- Half of the running surface, and one end, of a ground roller on a mulcher. Two make a front roller; the rear one has a length of 150 mm tube between them.
- Roller diameter: 150 mm.
- A front roller runs in a fork with 156 mm between its arms.
- Each end takes a bearing hub with a 59.6 mm spigot, 4 mm long, and a 68 mm shoulder behind it.
- Load: 4.4 kN on one front roller, shared by its two ends.
- It must not cut the turf when the tractor turns.
- Wet soil and stones.
- 900 a year.

A tube with flat discs welded in would have sharp ends that cut the turf in a turn. I want the tread, a rounded shoulder and the end wall in one piece, and spinning gives that from a flat DC01 blank over a simple former. At 900 a year this avoids a deep-drawing tool.

- **Size:** 150 mm outside and 75 mm long, so two make a 150 mm roller with 3 mm to each fork arm.
- **Shoulder:** 40 mm outside radius. It slides over turf, and it is an easy bend for 4 mm sheet.
- **End:** a 60 mm hole centres the hub's spigot with 0.4 mm of play, and the 4 mm wall matches the spigot's length. The hub's shoulder rests against the inside for welding.
- **Open edge:** cylindrical for its last 35 mm, so it butts squarely against a second shell or the tube.

The surface stays bare, as the ground would soon wear off any paint.

The model, in FreeCAD:

```python
"""Roller shell."""

import FreeCAD as App
import Part
from FreeCAD import Vector
from math import cos, radians, sin

ROLLER_R, SHELL_L, SHELL_T, SHELL_CORNER, SHELL_HOLE = 75, 75, 4, 40, 60


def corner_point(radius, angle):
    """Point in XZ on an arc about the centre of the shell's corner."""
    return Vector(
        ROLLER_R - SHELL_CORNER + radius * cos(radians(angle)),
        0,
        SHELL_CORNER + radius * sin(radians(angle)),
    )


outer = [corner_point(SHELL_CORNER, a) for a in (-90, -45, 0)]
inner = [corner_point(SHELL_CORNER - SHELL_T, a) for a in (0, -45, -90)]
hole_bottom = Vector(SHELL_HOLE / 2, 0, 0)
hole_top = Vector(SHELL_HOLE / 2, 0, SHELL_T)
rim_outer = Vector(ROLLER_R, 0, SHELL_L)
rim_inner = Vector(ROLLER_R - SHELL_T, 0, SHELL_L)

section = Part.Face(Part.Wire([
    Part.makeLine(hole_bottom, outer[0]),
    Part.Arc(*outer).toShape(),
    Part.makeLine(outer[2], rim_outer),
    Part.makeLine(rim_outer, rim_inner),
    Part.makeLine(rim_inner, inner[0]),
    Part.Arc(*inner).toShape(),
    Part.makeLine(inner[2], hole_top),
    Part.makeLine(hole_top, hole_bottom),
]))

result = section.revolve(Vector(0, 0, 0), Vector(0, 0, 1), 360)
Part.show(result)
```
